On our planting robot each track unit turns on a 15 mm axle and must stay at its distance from the chassis. I need the piece that keeps it there.

Take the end face of the chassis bearing's collar as zero. That collar is 22 mm outside and turns with the axle. The track unit's first ball bearing begins 43 mm further out. Its inner ring is 15 mm inside and 19.2 mm outside, and a rubber seal starts right beyond that. Both faces turn with the axle. The last 3 mm before the bearing lie in a fixed 24 mm hole.

When the robot skids round in a turn, up to 200 N pushes the unit inward along the axle. The place is open to sand and dew. It must slide on by hand when a track is changed. We need 40 a year.

The piece only passes end load between two turning faces, so a plain tube is enough. It is drilled and turned from 6061 bar, which does not rust in dew.

Its length is the 43 mm between the faces. The outside is 19 mm: at most 19.2 is allowed, or the end would rub on the bearing's seal. The bore is 15.25 mm, so it slides over the 15 mm axle by hand even with some dust there.

All edges have a 0.3 mm chamfer, which leaves an end face from 15.85 to 18.4 mm, or 69 mm². The 200 N load presses it with 2.9 MPa, which is slight for this alloy. Turning both ends square matters more than strength, since a skewed end would tilt the bearing ring.

The part in CadQuery (millimetres):

```python
"""Axle spacer."""

import cadquery as cq

SMALL_EDGE = 0.3
CELL = 20
OUTRIGGER_X = 226
PILLOW_XS = (OUTRIGGER_X - CELL, OUTRIGGER_X + CELL)
PILLOW_COLLAR = 13
TRACK_X = 330
WHEEL_W = 40
HANGER_Z = WHEEL_W / 2 + 1
BEARINGS = {"6902": (15, 28, 7, 19.2)}  # bore, outside, width, over the inner ring
SPACER_X = PILLOW_XS[1] + PILLOW_COLLAR
SPACER_L, SPACER_D = TRACK_X - HANGER_Z - BEARINGS["6902"][2] - SPACER_X, 19
SPACERS = {  # bore, outside, length
    "axle_spacer": (15.25, SPACER_D, SPACER_L),
}


def turned(*points):
    """Revolves a half section (radius, z) about z."""
    return cq.Workplane("XZ").polyline(points).close().revolve(360, (0, 0), (0, 1))


def bush_outline(inside, outside, length, edge):
    r, big = inside / 2, outside / 2
    return [(r + edge, 0), (big - edge, 0), (big, edge), (big, length - edge), (big - edge, length), (r + edge, length), (r, length - edge), (r, edge)]


name = "axle_spacer"

spacer = turned(*bush_outline(*SPACERS[name], SMALL_EDGE))

result = spacer
```
